Upper surface of a drone's right wing panel. Datum: the root's leading edge; x aft, y outward, in mm.

- Section NACA 4413, chord 446 at the root and 286 at y 1,584; the leading edge sweeps back 125 over that span.
- It meets the lower skin on the chord plane. Inside, a carbon strip round the nose, a foam wedge along the trailing edge and a web ahead of the aileron tie the two together.
- A carbon-faced foam liner, bonded all over the inside, carries twist, and a spar under it carries bending; the skin gives shape and weather protection.
- From y 636 outward the last 68 of the chord is a separate aileron, hinged at the upper surface.
- At y 481 a boom's fasteners come through: a 20 cup at x 105, and an M6 screw at x 349 whose 10 head sinks in.
- An aerial with a 6.35 thread stands at x 120, y 409.
- Sun, rain, 130 km/h. Every gram counts. 100 a year, no lay-up.

Because liner and spar take the load, this skin only has to hold the section and keep the weather out. ASA sheet formed to 0.5 mm weighs about 0.3 kg over 0.55 m²; at 2 mm it would be four times that. Vacuum forming suits a 1.6 m panel at 100 a year, and paint finishes it.

The skin ends 0.09 mm above the chord plane, which leaves a line for cement. At the aileron it turns down into a cove wall with 2° of draft, so the panel lifts off its tool and the hinge has a face to bond to. The cove's upper edge and the trailing edge are rounded to 3.5 mm, since thin sheet tears or thins out over sharp ones.

Three holes are drilled in a jig: 20.5 mm for the cup, 11 mm for the sunk screw head and 6.5 mm for the aerial. Left open, the first two would let rain in, through a ring of 0.25 mm round the cup and one of 0.5 mm round the screw head. So a round 40 mm patch of weatherproof vinyl tape goes over each once the boom is bolted on, pressed onto clean, dry paint. It reaches nearly 10 mm past the larger hole all round. The tape is a soft one, since it has to stretch over the cup's front rim, which stands 1.7 mm above the sloping skin. Both patches are renewed whenever the boom's screws have been out.

The part in build123d (millimetres):

```python
"""Right upper wing skin."""

import math
from functools import cache
from build123d import *

SEAM = 0.09  # each half shell stops this short of its parting
DRAFT_ANGLE = 2
DRAFT = math.tan(math.radians(DRAFT_ANGLE))
SMA_HOLE = 6.5
ROOT_Y = 224
ROOT_CHORD, TIP_CHORD, PANEL, SWEEP = 446, 286, 1584, 125
WING_FOIL = (0.04, 0.13, 1.4)  # camber, thickness and half the trailing edge: NACA 4413
WING_WALL, WING_EDGE = 0.5, 3.5
ROD_ANTENNA_AT = (120, 409)
BOLT_X = (105, 349)
CUP = (20, 8.5, 2)
CUP_BORE = 11
BOOM_PLUG_X = (232, 284)
BOOM_PLUG = (30, 27)
AILERON_FROM, AILERON_SERVO_Y = 636, 1026
FLAP_CHORD = 68
HINGE_GAP = 0.75
HINGE_SINK = 1.2
LINK = 88
LINK_SLOPE = 8
SERVO_AXIS = (-10, 11.8)
SERVO_HATCH = (76, 56, 1.6)
BOOM_Y = 705
POST_HOLE = 25
TAIL_CHORD = 305
TAIL_FOIL = (0, 0.112, 1.4)


def spline(points):
    return Edge.make_spline(points, parameters=list(range(len(points))))


def lines(*points):
    return [Edge.make_line(a, b) for a, b in zip(points, points[1:])]


def foil_height(u, way, chord, foil, extra=0):
    """The upper (way 1) or lower (-1) face of a four-digit NACA section with a blunt trailing edge, at the share u of its chord."""
    camber, thick, edge = foil
    mean = camber * (u * (0.8 - u) / 0.16 if u < 0.4 else (0.2 + 0.8 * u - u * u) / 0.36)
    half = 5 * thick * (0.2969 * u ** 0.5 - 0.126 * u - 0.3516 * u ** 2 + 0.2843 * u ** 3 - 0.1036 * u ** 4)
    return chord * (mean + way * half) + way * (edge * u + extra * u ** 0.25)


def foil_point(chord, foil, way, root, depth=0, extra=0):
    """A point (x, z) depth under one face of a section; root is the square root of its share of the chord."""
    face = lambda s: Vector(s * s * chord, foil_height(s * s, way, chord, foil, extra))
    along = (face(root + 1e-4) - face(root - 1e-4)).normalized()
    return face(root) + Vector(along.Y, -along.X) * (way * depth)


def foil_points(chord, foil, way, depth=0, extra=0, end=None):
    """One face of a section as (x, z) from the nose back, depth under the skin."""
    last = math.sqrt(((end or chord) - depth) / chord)
    return [Vector(depth, 0), *(foil_point(chord, foil, way, last * k / 18, depth, extra) for k in range(1, 19))]


def across(x, y, z=0, cant=0):
    """The plane of a section across the span: x aft and y up, leaning inward by cant."""
    return Plane((x, y, z), (1, 0, 0), (0, -math.cos(math.radians(cant)), -math.sin(math.radians(cant))))


def nose_at(y):
    return SWEEP * y / PANEL


def chord_at(y):
    return ROOT_CHORD + (TIP_CHORD - ROOT_CHORD) * y / PANEL


def wing_face(x, y, way):
    """Height of the wing's upper or lower skin over its chord."""
    return foil_height((x - nose_at(y)) / chord_at(y), way, chord_at(y), WING_FOIL)


def hinge_at(y):
    return nose_at(y) + chord_at(y) - FLAP_CHORD


def tangent(height, x, y):
    """The place on a surface z = height(x, y), with z along its normal and x aft."""
    aft, out = Vector(1, 0, height(x + 0.5, y) - height(x - 0.5, y)), Vector(0, 1, height(x, y + 0.5) - height(x, y - 0.5))
    return Plane((x, y, height(x, y)), aft, aft.cross(out)).location


def on_wing(x, y, way=1):
    return tangent(lambda u, v: wing_face(u, v, way), x, y)


def drill(holes):
    """Cuts holes (place, diameter, depth to either side of it) along each place's z, in the piece that is being built."""
    add([place * Rot(0, 0, 30) * Solid.make_cylinder(d / 2, 2 * deep, Plane.XY.offset(-deep)) for place, d, deep in holes], mode=Mode.SUBTRACT)


def hinge_point(y):
    return Vector(hinge_at(y), y, wing_face(hinge_at(y), y, 1) - HINGE_SINK)


SKEW = (hinge_at(0) - hinge_at(PANEL)) / PANEL
AILERON_HINGE = Plane(hinge_point(AILERON_SERVO_Y), (1, SKEW, 0), Vector(1, SKEW, 0).cross(hinge_point(PANEL) - hinge_point(AILERON_FROM))).location
TAIL_HINGE = Pos(TAIL_CHORD - FLAP_CHORD, 0, foil_height(1 - FLAP_CHORD / TAIL_CHORD, 1, TAIL_CHORD, TAIL_FOIL) - HINGE_SINK)
HINGES = {"wing": AILERON_HINGE, "tail": TAIL_HINGE}
SERVO_SHAFT = Rot(0, -LINK_SLOPE, 0) * Pos(-LINK, 0, 0) * Rot(0, LINK_SLOPE, 0)
SERVO_TILT = {"wing": 2.3, "tail": 4.1}  # the slope of the lower skin


def servo_bay(kind):
    """The middle of a servo hatch's outer face."""
    return HINGES[kind] * SERVO_SHAFT * Rot(0, -SERVO_TILT[kind], 0) * Pos(-SERVO_AXIS[0], 0, -SERVO_AXIS[1])


def wing_plan(way, depth):
    """The wing from above, less the aileron's cove and the servo's well."""
    turn = Rot(0, 0, math.degrees(math.atan(SKEW)))
    hinge, well = AILERON_HINGE.position, servo_bay("wing").position
    cove = lambda y: hinge_at(y) - HINGE_GAP + hinge.Z * DRAFT - depth
    edge = lambda y: hinge_at(y) + FLAP_CHORD - depth
    step, start, end = AILERON_FROM - depth, -20, PANEL + 20
    with BuildSketch() as plan:
        Polygon((-20, start), (edge(start), start), (edge(step), step), (cove(step), step), (cove(end), end), (-20, end), align=None)
        for vertex, radius in zip(plan.vertices().group_by(Axis.Y)[1].sort_by(Axis.X), (3 + depth, 4 - depth)):
            fillet(plan.vertices().sort_by_distance(vertex)[0], radius)
        if way < 0:
            with Locations(Pos(well.X, well.Y) * turn):
                RectangleRounded(SERVO_HATCH[0] + 1.4 + 2 * depth, SERVO_HATCH[1] + 1.4 + 2 * depth, 3.7 + depth, mode=Mode.SUBTRACT)
    return plan.sketch.face()


def wing_room(way, depth):
    """The wing above or below its chord, with round edges at the back; inside the skin it runs on past its open ends."""
    sections = []
    for y in (-5 * depth, PANEL + 5 * depth):
        face = [across(nose_at(y), y).from_local_coords(p) for p in foil_points(chord_at(y), WING_FOIL, way, depth, end=chord_at(y) + 3)]
        under = [Vector(p.X, y, -8 * way) for p in (face[-1], face[0])]
        sections.append(Wire([spline(face), *lines(face[-1], *under, face[0])]))
    with BuildPart() as room:
        extrude(wing_plan(way, depth - 6 * DRAFT).translate((0, 0, -6 * way)), amount=54 if way > 0 else 24, dir=(0, 0, way), taper=DRAFT_ANGLE)
        add(Solid.make_loft(sections, True), mode=Mode.INTERSECT)
        skin = room.faces().filter_by(lambda f: f.center().Z * way > 0).sort_by(SortBy.AREA)[-1]
        fillet([e for e in skin.edges() if e.bounding_box().min.X > 200], WING_EDGE - depth)
        split(bisect_by=Plane.XY.offset(0 if depth else way * SEAM), keep=Keep.TOP if way > 0 else Keep.BOTTOM)
    return room.part


BOOM_AT = BOOM_Y - ROOT_Y


def wing_skin_holes(way):
    """Drilled holes: place, diameter, depth to either side."""
    upright = lambda x: Pos(x, BOOM_AT, wing_face(x, BOOM_AT, way)) * Rot(90 - 90 * way, 0, 0)
    if way > 0:  # the first two are taped over once the boom is bolted on
        return [(upright(BOLT_X[0]), CUP[0] + 0.5, 6), (upright(BOLT_X[1]), CUP_BORE, 5), (on_wing(*ROD_ANTENNA_AT), SMA_HOLE, 4)]
    return [*((upright(x), POST_HOLE, 4) for x in BOLT_X), *((upright(x), BOOM_PLUG[0] + 1, 4) for x in BOOM_PLUG_X)]


@cache
def right_wing_skin(way):
    with BuildPart() as skin:
        add(wing_room(way, 0))
        add(wing_room(way, WING_WALL), mode=Mode.SUBTRACT)
        drill(wing_skin_holes(way))
    return skin.part


way = 1
side = 1
part = right_wing_skin(way)
side = side

result = part if side > 0 else mirror(part, Plane.XZ)
```
